- The sheet-metal console at the front of a benchtop machine must come off from outside. This piece ties each upper corner of it to the side sheet.
- Datum: inner face of the side sheet.
- Side sheet: 3 mm thick, countersunk for an M4 x 10 screw. The screw's axis lies 6 mm in front of the console's rear flange and 13 mm below its top face.
- Console flange: 2 mm sheet, lying flat against the frame behind it.
- Frame: closed for the first 24 mm from the datum. Beyond that, a slot 6 mm wide, level with the M4 screw, has room for low screw heads.
- Someone may pull the corner forward with 100 N.
- Needed: 600 a year, indoors.

The M4 axis lies 6 mm from the flange, so a 12 mm square bar touches the flange with the screw in its centre. It is sawn from stock 6063 bar and tapped in a jig; no profile needs milling.

The flange must lie flat on the frame, so the heads of its screws have to sink into the slot. That rules out the first 24 mm. Two M3 threads at 31 and 42 mm from the outer end put the 5.7 mm button heads inside the 6 mm slot, and two screws stop the bar from turning. The bar is 48 mm long, leaving 6 mm beyond the middle of the last thread.

A pull of 100 N midway between those screws gives 100 x 36.5 = 3.65 N m at the side sheet. Over half the bar's width, 6 mm, that loads the M4 screw with about 610 N, or 70 MPa.

The model, in CadQuery:

```python
"""Console bar. Takes the side sheet's screw, so that the console comes off from outside. Origin on its outer end"""

import cadquery as cq

PITCH = {2: 0.4, 3: 0.5, 4: 0.7, 5: 0.8, 6: 1, 8: 1.25}
CORE = {3: 2.5, 4: 3.3, 5: 4.2, 6: 5, 8: 6.8}
DRILL_POINT = 0.3  # height of a drill's point over its diameter
CONSOLE_BAR, CONSOLE_BAR_L, CONSOLE_BAR_SCREWS = 12, 48, (31, 42)


def tapped(m, thread):
    """A blind thread is drilled three pitches deeper."""
    depth = thread + 3 * PITCH[m]
    return (
        cq.Workplane("XY")
        .polyline([
            (0, 0),
            (0, m / 2),
            (-thread, m / 2),
            (-thread, CORE[m] / 2),
            (-depth, CORE[m] / 2),
            (-depth - DRILL_POINT * CORE[m], 0),
        ])
        .close()
        .revolve(360, (0, 0, 0), (1, 0, 0))
    )


screw_holes = (
    cq.Workplane("XZ")
    .pushPoints([(-x, 0) for x in CONSOLE_BAR_SCREWS])
    .circle(3 / 2)
    .extrude(CONSOLE_BAR / 2, both=True)
)

bar = (
    cq.Workplane("YZ")
    .rect(CONSOLE_BAR, CONSOLE_BAR)
    .extrude(-CONSOLE_BAR_L)
    .cut(tapped(4, 10))
    .cut(screw_holes)
)

result = bar
```
